When a sport motorcycle leans far over, the end of its footpeg touches the road. This cap takes the scraping in the peg's place and is changed when worn. The peg is 28 mm in diameter; its end has a flat face 27 mm across and an M16 thread, 24 mm deep, on its axis. The cap should slide over tarmac, not catch on it, stay within the peg's diameter and add no more than 12 mm to its length. There are two a motorcycle, 1,200 a year, out in all weathers.

Acetal suits a part meant to wear: it slides well, doesn't corrode and turns quickly from bar. It is black right through, so a scrape shows no other colour.

Cap and stud are one piece, so no metal screw waits under the worn face. The stud uses the peg's M16 thread, and at its thinnest, 13 mm across, it has 133 mm² of plastic. It is 20 mm long, 4 mm short of the end of the peg's thread, so it can't bottom. Its first 4 mm is relieved to that 13 mm, which lets the cap pull flat against the peg.

The head is 26.5 mm across, just inside the peg's 27 mm face. A 4.5 mm straight rim gives something to grip when screwing it out, and a shallow dome brings the height to 9 mm with no sharp corner at the tip.

The model, in FreeCAD:

```python
"""End cap."""

import math

import FreeCAD as App
import Part
from FreeCAD import Vector

CAP_D, CAP_RIM, CAP_H = 26.5, 4.5, 9
CAP_STUD_D, CAP_STUD_L, CAP_CORE_D, CAP_RELIEF_L = 16, 20, 13, 4  # M16: a scraped cap is screwed out

# Domed top: radius from its rise over the rim, and the angle halfway down the arc
dome_rise = CAP_H - CAP_RIM
dome_r = ((CAP_D / 2) ** 2 + dome_rise**2) / (2 * dome_rise)
dome_mid = math.asin(CAP_D / 2 / dome_r) / 2

outline = Part.makePolygon([
    Vector(0, 0, CAP_H),
    Vector(0, 0, -CAP_STUD_L),
    Vector(CAP_CORE_D / 2, 0, -CAP_STUD_L),
    Vector(CAP_STUD_D / 2, 0, (CAP_STUD_D - CAP_CORE_D) / 2 - CAP_STUD_L),
    Vector(CAP_STUD_D / 2, 0, -CAP_RELIEF_L),
    Vector(CAP_CORE_D / 2, 0, -CAP_RELIEF_L),
    Vector(CAP_CORE_D / 2, 0, 0),
    Vector(CAP_D / 2, 0, 0),
    Vector(CAP_D / 2, 0, CAP_RIM),
])
dome = Part.Arc(
    Vector(CAP_D / 2, 0, CAP_RIM),
    Vector(dome_r * math.sin(dome_mid), 0, CAP_H - dome_r * (1 - math.cos(dome_mid))),
    Vector(0, 0, CAP_H),
).toShape()

profile = Part.Face(Part.Wire(outline.Edges + [dome]))
result = profile.revolve(Vector(0, 0, 0), Vector(0, 0, 1), 360)

Part.show(result)
```
